The main shaft of a time recorder turns in a cast standard and must not move endways when people push or pull the arm at its front end. Design the collar that locates it; one sits on each side of the standard.

1. Shaft: steel tube, 20 mm outside and 10 mm inside, with no shoulder or groove.
2. Standard: 12 mm thick, with a 20.05 mm bore.
3. The front collar runs against the iron. The rear one bears on a wave washer, 21 × 28 mm, worked at 0.7 mm high with 50 N.
4. Thrust: up to 100 N either way. The shaft turns slowly, by hand.
5. The fitter sets the washer's gap on assembly, so the position must be adjustable.
6. Quantity: 600 a year.

Since the shaft is plain and the gap is set by the fitter, the collar has to clamp at any place. One M6 set screw does that, and the tube's 5 mm wall backs it up.

The outside diameter of 36 mm gives the thread 8 mm of metal over the 20.05 mm bore. It also gives a flat face that reaches nearly 4 mm beyond the 28 mm washer all round. The collar is 12 mm long with the thread in the middle, so 3 mm of metal stays on each side of the screw and either face can be the working one.

It is turned from free-cutting steel bar in one chucking, which squares the face with the bore, then cross-drilled, tapped and blackened. Both collars are the same piece.

A push goes from the front collar straight into the iron, but a pull is held only by the washer, so the washer has to press harder than people pull. With the 50 N of the brief, the front collar would leave the iron at half of the 100 N thrust, and the shaft would come forward as the washer flattens, by less than 0.7 mm. I therefore ask the washer's designer for one of the same 21 × 28 mm that gives at least 120 N at 0.7 mm high. At a full pull, 120 - 100 = 20 N still keeps the front collar on the iron, provided that the fitter sets the gap no wider than 0.7 mm.

The collar takes the stronger washer without a change. At a full push the front screw holds 120 + 100 = 220 N, which is little for an M6 set screw on steel. With a friction of 0.2 at both collars, the arm takes about 2 N at its knob, 0.31 m out, to turn.

The model, in CadQuery:

```python
"""Shaft collar."""

import cadquery as cq

RUN = 0.05
SHAFT_D = 20

blank = (
    cq.Workplane("XY")
    .circle(36 / 2)
    .extrude(12)
    .faces("<Z or >Z")
    .edges()
    .chamfer(0.3)
    .faces(">Z")
    .workplane()
    .hole(SHAFT_D + RUN)
)
thread = 6
r = 18
z = 6

result = blank.cut(cq.Workplane("YZ").center(0, z).circle(thread / 2).extrude(r))
```
